This part carries the left wheel drive of a serving robot and lets it follow the floor. Datum: middle of its pivot pin; x outboard, y back, z up.

- Pivot: 10 mm pin in a fixed block, 79.4 mm wide over its bushes. The part swings 6° each way.
- Base plate: top at z = −11.65, open below the part from y = 86 to 169.
- Drive: 60 mm square body, axis at y = 110, z = 44.5, slid in from outboard. Its flange seats at x = 43; four M5 screws lie ±38 mm in y and ±13 mm in z from the axis.
- At x = 0, y = 55: an upright M8 guide bolt, a 24 mm spring pressing down with 106 N, and a rubber buffer below, its top at z = −6.65. Inside the spring, a 16 mm rubber stop on the bolt, its underside at z = 9.9, ends the upward swing and takes the load that the spring can't: up to 590 N in all on the part, from the tyre's load at twice the lever and from braking at the floor, 38 mm below the pin.
- Tyre, 71 mm outboard of the datum: up to 245 N upward and 147 N fore and aft.
- Wet floors. 1,000 a year.

A U bent from 3 mm mild steel does the whole job: two cheeks for pin and drive, and a floor for the spring. It is laser-cut, bent and zinc plated against water.

The cheeks stand 80 mm apart, 0.3 mm clear of the block on each side. The tyre's offset twists the part with 245 × 0.071 = 17 N m. Cheeks 83 mm apart, middle to middle, turn that into 210 N. With the direct load and braking, one eye carries some 430 N, or 14 MPa on 10 × 3 mm. The floor works harder: the stop's 590 N, midway across 80 mm, bends it with 590 × 0.080 / 4 = 11.8 N m. Taken on 40 mm of its length beside the slot, that makes some 190 MPa, and mild steel yields at 235. Both pivot holes are reamed together after bending, so that they line up.

Open-topped notches, 60.6 mm wide, let the drive slide in. Its screws thread into the outer cheek. The floor lies just above pin height, where it meets the buffer at 6° of droop, and its 12 × 9.5 mm slot lets the guide bolt tilt. Rounded to 8 mm, the eyes reach at most 10.7 mm below the axis as they swing, and so clear the plate.

CAD program (CadQuery, mm):

```python
"""Swing bracket left. The origin lies on the floor midway between the drive wheels; the middle of the pivot pin is at (118.96, -110, 38)."""

import math
import cadquery as cq

SHEET, THICK = 3.04, 6.35
BEND_R = 4
WALL = 3.0
PAN_Z = 17
FLOOR_Z = PAN_Z + WALL
FLOOR_TOP = FLOOR_Z + THICK

WHEEL_D = 165
AXLE_Z = WHEEL_D / 2
FLANGE = 60
HOUSING_X = 162
CHEEK_GAP = 80
CHEEK_X = HOUSING_X - SHEET
PIVOT_Y = -110
PIVOT_Z = 38
PIN_D = 10
DROOP = 6
BRACKET_X = CHEEK_X - CHEEK_GAP / 2
ROD_Y = PIVOT_Y / 2
BUFFER_D = 20
BUFFER_H = 5
CRADLE_Z = PIVOT_Z + (FLOOR_TOP + BUFFER_H - PIVOT_Z) * math.cos(math.radians(DROOP)) + (ROD_Y + BUFFER_D / 2 - PIVOT_Y) * math.sin(math.radians(DROOP))
CRADLE_TOP = CRADLE_Z + SHEET
CHEEK_BOLTS = (76, 26)

CRADLE_Y, CHEEK_TOP, EYE_R = (-72, 52), 104, 10
CHEEK_Z = CRADLE_TOP + BEND_R  # where the bends end
CHEEK = ((CRADLE_Y[1], CHEEK_Z), (CRADLE_Y[1], 62), (46, CHEEK_TOP), (-46, CHEEK_TOP), (PIVOT_Y - EYE_R, PIVOT_Z + EYE_R + 4), (PIVOT_Y - EYE_R, PIVOT_Z - EYE_R),
         (PIVOT_Y + EYE_R, PIVOT_Z - EYE_R), (CRADLE_Y[0] - 6, CHEEK_Z + 2), (CRADLE_Y[0], CHEEK_Z + 2), (CRADLE_Y[0], CHEEK_Z))


def make_swing_bracket_left():
    """A cradle. Motor, reducer and hub slide into its notches from the side as one unit, and four screws hold them to the outer cheek."""
    inner = CHEEK_GAP / 2
    outer = inner + SHEET
    flat = inner - BEND_R  # half the width between the bends
    cradle = (
        cq.Workplane("XZ", origin=(BRACKET_X, CRADLE_Y[1], 0))
        .moveTo(-flat, CRADLE_Z)
        .lineTo(flat, CRADLE_Z)
        .radiusArc((outer, CHEEK_Z), -(BEND_R + SHEET))
        .lineTo(inner, CHEEK_Z)
        .radiusArc((flat, CRADLE_TOP), BEND_R)
        .lineTo(-flat, CRADLE_TOP)
        .radiusArc((-inner, CHEEK_Z), BEND_R)
        .lineTo(-outer, CHEEK_Z)
        .radiusArc((-flat, CRADLE_Z), -(BEND_R + SHEET))
        .close()
        .extrude(CRADLE_Y[1] - CRADLE_Y[0])
    )

    cheek = (
        cq.Workplane("YZ", origin=(CHEEK_X, 0, 0))
        .polyline(CHEEK)
        .close()
        .extrude(SHEET)
        .edges("|X")
        .filter(lambda e: e.Center().y < PIVOT_Y + 2 * EYE_R or e.Center().z > CHEEK_Z + 10)
        .fillet(8)
    )
    notch = (
        cq.Workplane("YZ", origin=(0, 0, AXLE_Z))
        .rect(FLANGE + 0.6, FLANGE + 0.6)
        .extrude(HOUSING_X + 10)
        .edges("|X")
        .fillet(4)
    )
    cheek = cheek.cut(notch)
    part = cradle.union(cheek).union(cheek.translate((-CHEEK_GAP - SHEET, 0, 0)))

    # guide bolt
    guide = (
        cq.Workplane("XY", origin=(BRACKET_X, ROD_Y, CRADLE_Z))
        .slot2D(12, 9.5, 90)
        .extrude(SHEET)
    )
    screws = (
        cq.Workplane("YZ", origin=(CHEEK_X, 0, AXLE_Z))
        .rarray(*CHEEK_BOLTS, 2, 2)
        .circle(5 / 2)
        .extrude(10, both=True)
    )
    pin = (
        cq.Workplane("YZ", origin=(BRACKET_X, PIVOT_Y, PIVOT_Z))
        .circle(PIN_D / 2)
        .extrude(CHEEK_GAP, both=True)
    )
    return part.cut(guide).cut(screws).cut(pin)


result = make_swing_bracket_left()
```
